A desktop surgical trainer hangs sideways from one upright, which we need 30 times a year. Measured from the centre of the upright's lower end, a steel mounting pad 68 mm wide and 80 mm high is welded to the front face, with its centre 422 mm up. Three 30 mm square tube feet are welded on at the bottom: two on the front face, 20 mm to either side of centre and splayed 40° each way, and one on the back, 5 mm off centre and mitred at 60°. A ribbed plastic plug for 80 x 20 x 2 mm tube is pressed into the top end. The hanging unit puts 20 N m on the upright, and a trainee leaning on it adds up to 60 N m in the plane of the front face. Push or pull from the front can reach 100 N at the pad's height. It stands indoors and is wiped daily.

The front face has to seat two mitred feet side by side. Each is 30 / cos 40° = 39 mm wide, so 80 mm of face takes both, though only 74 mm of it is flat between the 3 mm corners. The outer wall of each foot stands over a corner, and the weld has to fill a gap of up to 1.5 mm there. I use 80 x 20 x 2 mm steel tube, sawn square and powder coated after welding.

With the wide side in the plane of the hanging load, the section modulus is about 6,700 mm³, and 80 N m gives 12 MPa. The thin way is the softer one: 100 N at 422 mm gives about 15 MPa and bends the post by some 0.4 mm. Stress is no concern, so 2 mm of wall is ample.

The length is 467 mm. The pad's top edge lies at 462 mm, which leaves 5 mm above it for a weld, and 6 mm remains on either side. The post needs no drilling, since the pad and the feet are welded to its outside and the plug grips the 76 x 16 mm bore by its ribs.

The model, in CadQuery:

```python
"""Post."""

import cadquery as cq

pad_height, tube_wall, tube_corner = 3, 2, 3
post_deep = 20
post_wide = 80
post_top = 470


def tube_section(wide, high):
    return (
        cq.Sketch()
        .rect(wide, high)
        .vertices()
        .fillet(tube_corner)
        .reset()
    )


post_length = post_top - pad_height

bore = (
    cq.Workplane("XY")
    .rect(post_deep - 2 * tube_wall, post_wide - 2 * tube_wall)
    .extrude(post_length)
    .edges("|Z")
    .fillet(tube_corner - tube_wall)
)

post = (
    cq.Workplane("XY")
    .placeSketch(tube_section(post_deep, post_wide))
    .extrude(post_length)
    .cut(bore)
)

result = post
```
